Closing side plate of a switch's spring mechanism. A fixed plate already carries the other ends of the moving parts; this one goes on after them and comes off for service.

Positions are (toward rear, up) in mm from the switch shaft's axis:

- Bearing bushes with 25 mm seats: shaft (0, 0), handle spindle (42, 236).
- Spring trunnion, 15.8 mm pivot: (207, 0).
- Faces tapped M8, all in one plane: 16 mm posts at (233, 36), (233, −36) and (92, 236); 35 mm square stop blocks at (73.5, 72) and (73.5, −72).
- A flag turns 22.8 mm outside that plane, and the handle spindle's 32 mm hub 5.1 mm outside it.

Loads: a 52 N/mm spring, squeezed by 29 mm at rest and by up to 66 mm in use, midway between the plates, pushes trunnion and shaft apart. The stop blocks take the shock of each throw.

Dry air inside an outdoor cabinet, with some condensation. 1,200 a year.

The spring gives at most 52 × 66 ≈ 3,430 N, and half of it, about 1,715 N, reaches this plate's trunnion hole. In 4.76 mm steel the pressure there is 1,715 / (15.8 × 4.76) ≈ 23 MPa. The force lies in the plane of the plate, between two of its holes, so a flat piece of S235 is enough, with no ribs or flanges.

Three holes position the moving parts: two of 25 mm for pressed bushes and one of 16 mm for the trunnion. They are cut undersize by laser and reamed. The five bolt holes are 9 mm for M8. This play lets the plate settle on its bearings before the bolts are tightened.

The outline, 279 × 362 mm, simply runs round the holes, narrowing toward the spindle, with 15 mm corner radii. Taking the plate off lays the whole mechanism open from one side. But even at rest the spring pushes with 52 × 29 ≈ 1,500 N, and without this plate nothing holds one end of the trunnion. So before any of the plate's bolts is loosened, a 4 mm taper-nosed pin must go through the hole in the spring rod's tail, behind the trunnion, to keep the spring squeezed. Then the flag comes off, and the plate after it. All this is done with the hub already off and the switch's frame out of the cabinet: the plate must slide 47 mm outward to clear the handle spindle, and the floor of the handle pocket stands only 27 mm outside it.

Zinc plating keeps off rust; the reamed seats are plugged so that they keep their size.

The model, in FreeCAD:

```python
"""Outer plate."""

import FreeCAD as App
import Part
from FreeCAD import Vector
from math import cos, radians, sin

PLATE = 4.76
POCKET_Y = 358
SHAFT_Y = -400
SHAFT_Z = 620
HUB_Y, HUB_Z = -POCKET_Y, 856
SWING, OVERTRAVEL = 106, 14  # of the crank each side of dead centre
CHARGE = SWING + OVERTRAVEL
DRIVE_R = 80
TRUNNION_L = 207
LEVER_END_R = 16
POST_D = 16
DRIVE_BUSH_D = 25
POST_EDGE = 18
STOP_BLOCK = 35
STOP_Z = 72
CLEARANCE = {4: 4.5, 6: 6.6, 8: 9, 10: 11, 12: 14, 16: 17.5}  # holes for bolts


def polar(radius, angle, about=(0, 0)):
    return (about[0] + radius * cos(radians(angle)), about[1] + radius * sin(radians(angle)))


HUB_AT = (HUB_Y - SHAFT_Y, HUB_Z - SHAFT_Z)
STOP_Y = polar(DRIVE_R, 180 - CHARGE)[0] + LEVER_END_R
BLOCKS = [(STOP_Y + STOP_BLOCK / 2, s * STOP_Z) for s in (1, -1)]
POSTS = [(TRUNNION_L + 26, 36), (TRUNNION_L + 26, -36), (HUB_AT[0] + 50, HUB_AT[1])]


def outline(radius, *corners):
    """The plate on a polygon of corners (y, z), all rounded to the radius."""
    points = [Vector(-PLATE / 2, y, z) for y, z in corners]
    wire = Part.makePolygon(points + points[:1])
    solid = Part.Face(wire).extrude(Vector(PLATE, 0, 0))
    return solid.makeFillet(radius, [e for e in solid.Edges if e.BoundBox.XLength > PLATE / 2])


def circles(d, *centres):
    """Cylinders along x, right through the plate, at centres (y, z)."""
    return [
        Part.makeCylinder(d / 2, 2 * PLATE, Vector(-PLATE, y, z), Vector(1, 0, 0))
        for y, z in centres or [(0, 0)]
    ]


def mechanism_holes(post_d):
    return circles(DRIVE_BUSH_D, HUB_AT) + circles(POST_D, (TRUNNION_L, 0)) + circles(post_d, *POSTS)


rear, top, low = POSTS[0][0] + POST_EDGE, HUB_AT[1] + 30, -STOP_Z - 24
plate = outline(
    15,
    (-28, -30),
    (22, low),
    (rear, -70),
    (rear, 70),
    (POSTS[2][0] + 10, top),
    (HUB_AT[0] - 28, top),
    (-28, 30),
)
holes = circles(DRIVE_BUSH_D) + circles(CLEARANCE[8], *BLOCKS) + mechanism_holes(CLEARANCE[8])

result = plate.cut(holes)
Part.show(result)
```
